The outer link of a bag-loading robot; take its elbow axis as datum.

- Elbow: turns on a 70 mm shaft between ears 150 mm apart, on two bearings 70 x 100 x 20 with seals 80 x 100 x 10.
- Wrist, 1,400 mm ahead: a 76 mm wide lug enters this part; its pin has 60 mm lands, and a flange with four M8 screws on an 80 mm circle.
- Tail, 500 mm behind and 4° below the line: a rod's fork, 82 mm inside, on bearings 50 x 80 x 20 with seals 60 x 80 x 8.
- Stop: a pad 70 mm across and 20 high, on an M10 stud 15 mm long, near the tail meets the lower arm 442 mm from the elbow, 89.5 off its centre line, with the links 156° apart.

Four leads with plugs up to 46 mm run inside. Before they enter, a clamp holds them on the link's right flank, 215 mm ahead of the elbow and 96 above the line, with two M6 screws 70 mm apart. The wrist bears 2.3 kN, 8.75 at peak; swinging twists the link by about 2.3 kN m, reversing. Each kilogram loads a shoulder drive without reserve. Dusty yard; 120 a year.

Weight and twist decide this link. A closed box resists twist best, so it is a hollow sand casting in A356 aluminium with 15 mm walls, about 200 mm deep ahead of the elbow and tapering toward the wrist. At the first side opening the peak load bends it with 8,750 N x 1,055 mm, just under 30 MPa.

Three openings a side hold the core in the mould, and two of them later pass the plugs. The fork at the wrist breaks the box open, just where the twist comes in. I keep its root 90 mm behind the wrist's axis, with 20 mm radii, and close the box behind it with a 15 mm cross wall; a 30 mm hole in that wall carries the core.

The elbow hub is 140 wide, 5 mm clear of each ear, the tail lug 76. Bearing seats are bored 0.07 under size, as aluminium loosens when warm. A notch in the tail takes the stop pad.

The model, in CadQuery:

```python
"""Forearm, in its side frame: the origin is on the elbow's axis at mid-width, X runs to the wrist, Y is the link's up, and Z runs along the pivots to the robot's right.
"""

from math import cos, radians, sin, tan

import cadquery as cq

DRAFT = 1.5
SLOPE = tan(radians(DRAFT))
ALLOY_FIT = 0.07  # taken off the bearing seats' bores, which in aluminium lose 0.03 of their grip when 30 degrees warmer


def polar(r, angle):
    return r * cos(radians(angle)), r * sin(radians(angle))


def plus(a, b):
    return a[0] + b[0], a[1] + b[1]


def swung(at, angle):
    return plus(polar(at[0], angle), polar(at[1], angle + 90))


def slanted(x, y, z, angle):
    """A face of the side frame that looks at that angle from X."""
    return cq.Plane((x, y, z), (0, 0, 1), (*polar(1, angle), 0))


LOWER_L, FORE_L, CRANK_L = 1280, 1400, 500
TAIL_DROP = 4  # degrees between the forearm's line and its tail
TAIL = polar(CRANK_L, 180 + TAIL_DROP)
SPREAD_RANGE = (25, 155)
OVERRUN = 1
LINK_PAD = (70, 20)
STOP_STUD = (10, 15)
STOP_PITCH = 1.5
SPREAD_ON_ARM = (838, 89.5, 90)


def stop_seat(strike, angle, height, z, origin):
    """The seat of a pad of that height, which a link strikes when it lies at that angle about origin."""
    x, y, looks = strike
    return slanted(*plus(origin, swung(plus((x, y), polar(height, looks)), angle)), z, angle + looks + 180)


SPREAD_ANGLE = 180 - SPREAD_RANGE[1] - OVERRUN
SPREAD_SEAT = stop_seat(SPREAD_ON_ARM, SPREAD_ANGLE, LINK_PAD[1], 0, polar(-LOWER_L, SPREAD_ANGLE))  # on the forearm's tail
HARNESS_CLAMP = (36, 84)
LANE_PITCH = 14
ARM_LEADS = (11, 7, 8, 10)
# One lane outside the leads, on each side.
HARNESS_SCREW_AT = [(0, side * LANE_PITCH * (len(ARM_LEADS) + 1) / 2) for side in (-1, 1)]
ELBOW_BEARING = (70, 100, 20)
FORK_BEARING = (50, 80, 20)
ELBOW_SEAL, FORK_SEAL = (80, 100, 10), (60, 80, 8)
ELBOW_SEAT, FORK_SEAT = (b[2] + s[2] + 1 for b, s in ((ELBOW_BEARING, ELBOW_SEAL), (FORK_BEARING, FORK_SEAL)))
ELBOW_BORE = ELBOW_BEARING[1] - ALLOY_FIT
ELBOW_SHOULDER = 92
FORK_SHOULDER = 72
LUG, FORK_IN, FORK_OUT, EYE_R = 38, 41, 66, 62  # at wrist and tail: half widths of the lug and of the fork inside and outside, and the radius of their eyes
ELBOW_HUB = 70

SPREAD_LUG = ([(-385, -42), (-440, -30), (-490, -80)], -32, 32)
FORE_ROWS = [(TAIL[0], -90, 20, -35, 35), (-400, -74, 66, -35, 35), (-250, -45, 116, -38, 38), (-120, -46, 146, -55, 55), (0, -55, 160, -66, 66), (120, -36, 163, -67, 67),
             (300, -12, 162, -67, 67), (550, -4, 157, -65, 65), (800, -10, 140, -61, 61), (1100, -28, 106, -55, 55), (1220, -40, 88, -58, 58), (1300, -52, 74, -63, 63), (FORE_L, -56, 56, -63, 63)]
FORE_WALL, FORE_CORNER, FORE_HUB_R = 15, 18, 86
FORE_FORK, FORE_FORK_ROOT, CROSS_WALL_WAY = 90, 20, 30  # a cross wall with a cored way closes the box behind the fork, and keeps it square under the wrist's twist
FORE_OPENINGS = [(345, 96, 155, 52), (710, 78, 160, 48), (1085, 45, 100, 52)]
FORE_CORE_WAY = (-290, 0, 70, 32)  # in the underside
FORE_CLAMP = (215, FORE_OPENINGS[0][1], 70)


def turned(profile):
    return cq.Workplane("XZ").polyline(profile).close().revolve(360, (0, 0, 0), (0, 1, 0))


def boss(at, r, half, edge):
    """A cast barrel along Z that leans in from the parting, with round edges."""
    end = r - SLOPE * half
    barrel = turned([(0, -half), (end, -half), (r, 0), (end, half), (0, half)])
    return barrel.faces("|Z").edges().fillet(edge).translate((*at, 0))


def bore(at, d, half, seat=0, shoulder=0):
    """A bore along Z through that half width, with broken mouths; with seat, it narrows to the shoulder at that depth from both sides."""
    side = [(0, half), (d / 2 + 1, half), (d / 2, half - 1)]
    if seat:
        side += [(d / 2, half - seat), (shoulder / 2, half - seat)]
    return turned(side + [(r, -z) for r, z in reversed(side)]).translate((*at, 0))


def faired(rows, count=22):
    """Rows at even steps, on curves that pass through the given rows and never overshoot them."""
    rates = [[(v - u) / (b[0] - a[0]) for u, v in zip(a, b)] for a, b in zip(rows, rows[1:])]
    slopes = [rates[0], *([2 * p * q / (p + q) if p * q > 0 else 0 for p, q in zip(a, b)] for a, b in zip(rates, rates[1:])), rates[-1]]
    for i in range(count):
        x = rows[0][0] + (rows[-1][0] - rows[0][0]) * i / (count - 1)
        k = max(j for j in range(len(rows) - 1) if rows[j][0] <= x)
        h = rows[k + 1][0] - rows[k][0]
        t = (x - rows[k][0]) / h
        yield [(1 + 2 * t) * (1 - t) ** 2 * a + t * (1 - t) ** 2 * h * p + t * t * (3 - 2 * t) * b + t * t * (t - 1) * h * q
               for a, b, p, q in zip(rows[k], rows[k + 1], slopes[k], slopes[k + 1])]


def box_section(x, y0, y1, z0, z1, mid, r):
    """A section across X with round corners, whose top and bottom walls lean in from mid."""
    up, down = SLOPE * (z1 - mid), SLOPE * (mid - z0)
    corners = [cq.Vector(x, y, z) for y, z in ((y1, mid), (y1 - up, z1), (y0 + up, z1), (y0, mid), (y0 + down, z0), (y1 - down, z0), (y1, mid))]
    edges, last = [], corners[0]
    for k in range(1, 7):
        here = corners[k]
        if k % 3:
            back, on = ((corners[k + n] - here).normalized() * r for n in (-1, 1))
            edges.append(cq.Edge.makeLine(last, here + back))
            edges.append(cq.Edge.makeBezier([here + back, here + back * 0.45, here + on * 0.45, here + on]))
            last = here + on
        else:
            edges.append(cq.Edge.makeLine(last, here))
            last = here
    return cq.Wire.assembleEdges(edges)


def girder(rows, corner, parting=0, wall=0, span=(-1e4, 1e4), count=22):
    """A cast box section lofted along X, drafted from the parting; with wall, the room inside it."""
    sections = [box_section(x, y0 + wall, y1 - wall, z0 + wall, z1 - wall, (z0 + z1) / 2 if wall else parting, max(corner - wall, 6))
                for x, y0, y1, z0, z1 in faired(rows, count) if span[0] <= x <= span[1]]
    return cq.Workplane(obj=cq.Solid.makeLoft(sections))


def opening(x, y, length, width):
    """A cored opening through both sides, drafted both ways from the parting."""
    half = cq.Workplane(origin=(x, y, 0)).slot2D(length, width).extrude(110, taper=DRAFT)
    return half.union(half.mirror("XY"))


def wall_way(x, z, length, width, y0, y1):
    """A cored opening across the link's top or bottom wall."""
    return cq.Workplane("XZ", origin=(x, y1, z)).slot2D(length, width).extrude(y1 - y0)


def seat_ends(seat, width, lift=0):
    return [seat.toWorldCoords((0, y, lift)).toTuple()[:2] for y in (width / 2, -width / 2)]


def stop_lug(seat, width, foot, z0, z1):
    """Carries a pad of that width; a core forms it, without draft."""
    ends = seat_ends(seat, width + 6, 2)
    lug = cq.Workplane(origin=(0, 0, z0)).polyline(ends + foot).close().extrude(z1 - z0)
    for end in ends:
        lug = lug.edges(cq.selectors.NearestToPointSelector((*end, (z0 + z1) / 2))).fillet(3)
    return lug


def fork_slot(x0, x1, root):
    lean = SLOPE * FORK_IN
    return (
        cq.Workplane("XZ", origin=(0, 150, 0))
        .polyline([(x0, 0), (x0 + lean, -FORK_IN), (x1, -FORK_IN), (x1, FORK_IN), (x0 + lean, FORK_IN)])
        .close()
        .extrude(300)
        .edges("|Y")
        .edges("<<X[-2]")
        .fillet(root)
    )


def clamp_seat(x, y, z):
    """A flat for a harness clamp."""
    flat = cq.Sketch().rect(HARNESS_CLAMP[0] + 4, HARNESS_CLAMP[1] + 4).vertices().fillet(4)
    return cq.Workplane(origin=(x, y, z - 11)).placeSketch(flat).extrude(11, taper=DRAFT)


def spread_pad_room(wall=0):
    """The notch in the tail that takes the link pad; with wall, the metal behind it too."""
    floor, mouth = seat_ends(SPREAD_SEAT, LINK_PAD[0] + 8 + wall, -wall), seat_ends(SPREAD_SEAT, LINK_PAD[0] + 60 + 3 * wall, LINK_PAD[1] + 6)
    return cq.Workplane(origin=(0, 0, -LUG - 2)).polyline(floor + mouth[::-1]).close().extrude(2 * (LUG + 2))


def forearm_skin():
    return (
        girder(FORE_ROWS, FORE_CORNER, count=26)
        .union(boss((0, 0), FORE_HUB_R, ELBOW_HUB, 5))
        .union(boss(TAIL, EYE_R, LUG, 5))
        .union(boss((FORE_L, 0), EYE_R, FORK_OUT, 5))
        .union(stop_lug(SPREAD_SEAT, LINK_PAD[0], *SPREAD_LUG))
        .union(clamp_seat(*FORE_CLAMP))
        .cut(spread_pad_room())
    )


def forearm_room():
    cross_wall = cq.Workplane("YZ", origin=(FORE_L - FORE_FORK - FORE_WALL, 0, 0))
    room = (
        girder(FORE_ROWS, FORE_CORNER, wall=FORE_WALL, span=(TAIL[0] + EYE_R, FORE_L - EYE_R), count=26)
        .cut(cross_wall.rect(400, 400).extrude(100))
        .faces(">X")
        .edges()
        .fillet(5)
        .union(cross_wall.circle(CROSS_WALL_WAY / 2).extrude(2 * FORE_WALL))
        .cut(cq.Workplane().cylinder(200, 66))
        .cut(spread_pad_room(FORE_WALL))
        .union(fork_slot(FORE_L - FORE_FORK, FORE_L + 100, FORE_FORK_ROOT))
    )
    for o in FORE_OPENINGS:
        room = room.union(opening(*o))
    return room.union(wall_way(*FORE_CORE_WAY, -100, 30))


def stop_tap():
    """The blind thread for the stop's stud, with its tap drill's point."""
    r, depth = STOP_STUD[0] / 2, STOP_STUD[1] + 3
    core, end = r - STOP_PITCH / 2, -depth - 3 * STOP_PITCH
    tap = turned([(0, 0), (r, 0), (r, -depth), (core, -depth), (core, end), (0, end - core * tan(radians(20)))])
    return cq.Workplane(obj=tap.val().moved(cq.Location(SPREAD_SEAT)))


# The threads for the pin's flange, in one ear of the fork.
pin_taps = cq.Workplane(origin=(FORE_L, 0, -FORK_OUT)).polarArray(40, 45, 360, 4).circle(8 / 2).extrude(FORK_OUT - FORK_IN + 1)
clamp_taps = cq.Workplane(origin=FORE_CLAMP).pushPoints(HARNESS_SCREW_AT).circle(6 / 2).extrude(-20)

result = (
    forearm_skin()
    .cut(forearm_room())
    .cut(bore((0, 0), ELBOW_BORE, ELBOW_HUB, ELBOW_SEAT, ELBOW_SHOULDER))
    .cut(bore(TAIL, FORK_BEARING[1] - ALLOY_FIT, LUG, FORK_SEAT, FORK_SHOULDER))
    .cut(bore((FORE_L, 0), FORK_SEAL[0], FORK_OUT))
    .cut(pin_taps)
    .cut(stop_tap())
    .cut(clamp_taps)
)
```
